Two rails carry a circuit breaker out of its cradle. If someone pulls harder on one side, one rail runs ahead and the breaker jams. A cross tie at the rails' rear should keep them in step.

Positions are from the tie's axis, with the breaker racked in.

- Rails: parallel 4 mm steel plates, inner faces 269 mm apart, each with a 10.2 mm hole on the axis.
- The cradle's walls run 3 mm outside the rails, so the ends may not stand out.
- Live contact clusters lie above the tie. Their lowest edge is 21 mm above the axis, or up to 0.3 mm less if a cluster rocks. The 12 kV impulse asks for 14 mm of air.
- An insulating base stands 13 mm behind the axis.
- Load: 150 N on one grip only, so 75 N crosses to the other rail.
- The rails never need to come apart. 3,000 a year.

Air clearance sets the thickness here. A round bar of 14 mm leaves 21 - 7 = 14 mm to the live clusters. If a cluster rocks down, 13.7 mm remain, and the impulse test must show that this is enough. A thicker bar would only take more away, and a round one has no edges towards the live parts.

Bright S235 bar needs no work along its length. A 10 mm spigot is turned on each end, 4 mm long, so that it ends flush with the rail's outer face. The shoulders stand 269 mm apart and set the rails' distance before both ends are welded.

With its ends fixed, the tie bends by about 0.3 mm under 75 N: 75 x 269³ / (12 x 210,000 x 1,886). The spigot is the weakest section: 75 N x 134.5 mm / 98 mm³ is about 100 MPa.

The model, in OpenSCAD:

```openscad
// Rail tie. Keeps the two outer rails in step, so that the breaker does not crab.

$fn = 96;

EDGE = 0.3;  // chamfer on the ends of turned pieces
RAIL_T = 4;
OUTER_X = 134.5;
TIE_D = 14;
TIE_SPIGOT = 10;

module tie() {
    end = OUTER_X + RAIL_T;
    rotate_extrude()
        polygon([
            [0, -end],
            [TIE_SPIGOT / 2 - EDGE, -end],
            [TIE_SPIGOT / 2, -end + EDGE],
            [TIE_SPIGOT / 2, -OUTER_X],
            [TIE_D / 2, -OUTER_X],
            [TIE_D / 2, OUTER_X],
            [TIE_SPIGOT / 2, OUTER_X],
            [TIE_SPIGOT / 2, end - EDGE],
            [TIE_SPIGOT / 2 - EDGE, end],
            [0, end]
        ]);
}

tie();
```
